- Turns the upper part of a camera and, when the camera hangs upside down, holds that part to the base.
- Datum: lower end of the upper part's hollow journal, on the turning axis.
- Journal: bore 16.6 mm across. Inside it are three bosses, 4.35 mm across at their lower ends, at 6.6 mm radius, 120 degrees apart, for 2 mm screws from below.
- The base's fixed sleeve surrounds the journal. It is 24.8 mm across outside and ends 0.3 mm above the datum. The base's ceiling is 5.8 mm above the datum.
- Drive pinion: PA6, 25 teeth, module 0.6, 20 degrees, axis 22.5 mm away, from 0.6 below to 5.2 above the datum. Total backlash 0.12 mm.
- A cable plug of 7 x 2.8 mm must pass through the middle.
- 0.052 N m; 1.3 N of hanging weight. Runs without grease changes.

Two jobs meet here: driving and hanging. Acetal suits both, since it slides well on the sleeve's end. It is injection moulded with all teeth in one half of the tool.

- The pinion and centre distance fix 50 teeth, 30 mm at the pitch circle.
- The gear is a cup. Its 1.6 mm web closes under the sleeve with 0.3 mm of play and carries the weight, while the toothed rim, 6.2 mm high, stands round the sleeve. This saves the height of a gear placed below.
- Three curved keys fit between the journal's bosses. Six small crush ribs on them interfere by 0.045 mm each and centre the gear; the 2.3 mm screw holes would leave it loose.
- The middle hole is 8 mm, as the plug measures √(7² + 2.8²) = 7.5 mm across corners. Its edges are chamfered for the cable.

The model, in CadQuery:

```python
"""Pan gear. Turns the camera's upper part. Its web lies under the base's sleeve and carries that part when the camera hangs.
z = 0 is the web's underside, 1.6 mm below the datum; z points up, into the journal."""

import math
import cadquery as cq

WALL = 1.6
DRAFT = 0.7
CLEAR = 2.3
RUN = 0.3
PINCH = 0.09
DECK_Z = 37.4
SLEEVE_R = 11.2
SLEEVE_Z = 30.3
MODULE = 0.6
GEAR_TEETH = 50
BACKLASH = 0.12
GEAR_W = 6.2
JOURNAL_D, JOURNAL_Z = 20, SLEEVE_Z - RUN
THRUST_T = 1
HUB_Z = DECK_Z + THRUST_T
HUB_BORE = 8
GEAR_SCREW_R, GEAR_SCREW_ANGLES = 6.6, (0, 120, 240)
CRUSH_D = 0.7


def lean(length, angle=DRAFT):
    return length * math.tan(math.radians(angle))


def polar(radius, *angles):
    return [(radius * math.cos(math.radians(a)), radius * math.sin(math.radians(a))) for a in angles]


GEAR_SCREWS = polar(GEAR_SCREW_R, *GEAR_SCREW_ANGLES)


def turned(profile, angle=360):
    """A profile of radius and height, revolved about z."""
    return cq.Workplane("XZ").polyline(profile).close().revolve(angle, (0, 0, 0), (0, 1, 0))


def gear_outline(teeth):
    """Involute teeth of 20 degrees; the first points along x."""
    pitch_r = MODULE * teeth / 2
    base_r, tip_r, root_r = pitch_r * math.cos(math.radians(20)), pitch_r + MODULE, pitch_r - 1.25 * MODULE
    involute = lambda r: math.degrees(math.tan(a := math.acos(min(base_r / r, 1))) - a)
    half = lambda r: 90 / teeth - math.degrees(BACKLASH / 4 / pitch_r) + involute(pitch_r) - involute(r)
    radii = [root_r + (tip_r - root_r) * k / 4 for k in range(5)]
    sketch = cq.Workplane("XY").moveTo(*polar(root_r, -half(root_r))[0])
    for k in range(teeth):
        middle = 360 * k / teeth
        rising, falling = ([polar(r, middle + side * half(r))[0] for r in radii] for side in (-1, 1))
        sketch = (
            sketch.spline(rising[1:], includeCurrent=True)
            .lineTo(*falling[-1])
            .spline(falling[-2::-1], includeCurrent=True)
        )
        if k < teeth - 1:
            sketch = sketch.lineTo(*polar(root_r, middle + 360 / teeth - half(root_r))[0])
    return sketch.close()


bore_r = JOURNAL_D / 2 - WALL - lean(HUB_Z - JOURNAL_Z)
key_r = bore_r - RUN / 2

pocket = (
    cq.Workplane("XY", origin=(0, 0, WALL))
    .circle(SLEEVE_R + 1.6)
    .extrude(GEAR_W - WALL, taper=-DRAFT)
    .faces("<Z")
    .edges()
    .fillet(0.5)
)
gear = gear_outline(GEAR_TEETH).extrude(GEAR_W).cut(pocket)

key = [(key_r - 1.4, WALL), (key_r, WALL), (key_r, WALL + 1.1), (key_r - 0.4, WALL + 1.5), (key_r - 1.4, WALL + 1.5)]
for angle in GEAR_SCREW_ANGLES:  # keys between the journal's bosses; their crush ribs centre it in the journal's bore
    gear = gear.union(turned(key, 76).rotate((0, 0, 0), (0, 0, 1), angle + 60 - 76 / 2))
    ribs = (
        cq.Workplane("XY", origin=(0, 0, WALL))
        .pushPoints(polar(bore_r + (PINCH - CRUSH_D) / 2, angle + 35, angle + 85))
        .circle(CRUSH_D / 2)
        .extrude(0.9)
    )
    gear = gear.union(ribs)

gear = gear.cut(cq.Workplane("XY").pushPoints(GEAR_SCREWS).circle(CLEAR / 2).extrude(WALL))
gear = gear.cut(
    turned([(0, 0), (HUB_BORE / 2 + 0.5, 0), (HUB_BORE / 2, 0.5), (HUB_BORE / 2, WALL - 0.3), (HUB_BORE / 2 + 0.3, WALL), (0, WALL)])
)

result = gear
```
